Each pin joins one end of a coil to a circuit board. A sensor has four, so we need 120,000 a year.

Measure from the mouth of the pin's hole in the plastic coil carrier, z = 0. The hole is 1.19 mm in diameter and goes up 3.5 mm to a flat floor. The pin is pushed in and must stay there while wire is wound round it. Below the mouth there are 2 mm for three wraps of 0.28 mm enamelled wire, which are dip-soldered. Then comes the board, from z = -2 to -3.6, with a 1.5 mm hole. The pin is soldered on the board's far side. It carries 50 mA, in a dry place at up to 60 °C.

Soldering at two places asks for a metal that takes solder well, so the pin is brass C260 with a tin finish. At 120,000 a year it is headed from wire: cut off and pointed in one blow, with no chips.

The wire is 1.2 mm thick. That is 0.01 mm over the hole, and leaves 0.15 mm a side in the board for solder. Current doesn't decide the size: 50 mA through 1.1 mm² is next to nothing.

The length of 9 mm is 3.5 in the hole, 2 for the wraps, 1.6 through the board and 1.9 beyond it for the joint. The hole's floor sets the depth, so the pin needs no shoulder. The end in the plastic is knurled for grip, as the tolerances of wire and hole can use up the 0.01 mm: with 0.01 mm on the wire and 0.03 on the hole, a plain pin could be 0.03 mm loose. Eight crests stand 0.1 mm a side over the wire, and even then bite over 0.08 mm a side. They start 0.5 mm inside the mouth and are 2 mm long, which leaves 1 mm of plain wire ahead of them to guide the pin straight into the hole. The knurl is rolled, so it makes no chips either. Chamfers of 0.2 mm at both ends lead it into the carrier and the board.

The part in build123d (millimetres):

```python
"""Terminal pin."""

from build123d import *

PIN_D = 1.2
PIN_L = 9
PIN_GRIP = 3.5
PIN_CHAMFER = 0.2
KNURL_H = 0.1  # the crests' height over the wire, a side
KNURL_Z = 0.5
KNURL_L = 2


def pin_profile():
    """The knurled end stands above z = 0, and goes to the floor of its hole in the bobbin."""
    r, tip, tail = PIN_D / 2, PIN_D / 2 - PIN_CHAMFER, PIN_GRIP - PIN_L
    swell, end = 2 * KNURL_H, KNURL_Z + KNURL_L  # the grooves cut the swell down to crests with sloped ends
    knurl = [(r, KNURL_Z), (r + swell, KNURL_Z + swell), (r + swell, end - swell), (r, end)]
    return [(0, tail), (tip, tail), (r, tail + PIN_CHAMFER), *knurl, (r, PIN_GRIP - PIN_CHAMFER), (tip, PIN_GRIP), (0, PIN_GRIP)]


with BuildPart() as part:
    with BuildSketch(Plane.XZ):
        Polygon(*pin_profile(), align=None)
    revolve(axis=Axis.Z)
    with BuildSketch(Plane.XY.offset(KNURL_Z - KNURL_H)):  # the knurl's grooves: two crossed squares leave eight crests
        Circle(PIN_D)
        for turn in (22.5, 67.5):
            RegularPolygon(PIN_D / 2 + KNURL_H, 4, rotation=turn, mode=Mode.SUBTRACT)
    extrude(amount=KNURL_L + 2 * KNURL_H, mode=Mode.SUBTRACT)

result = part.part
```
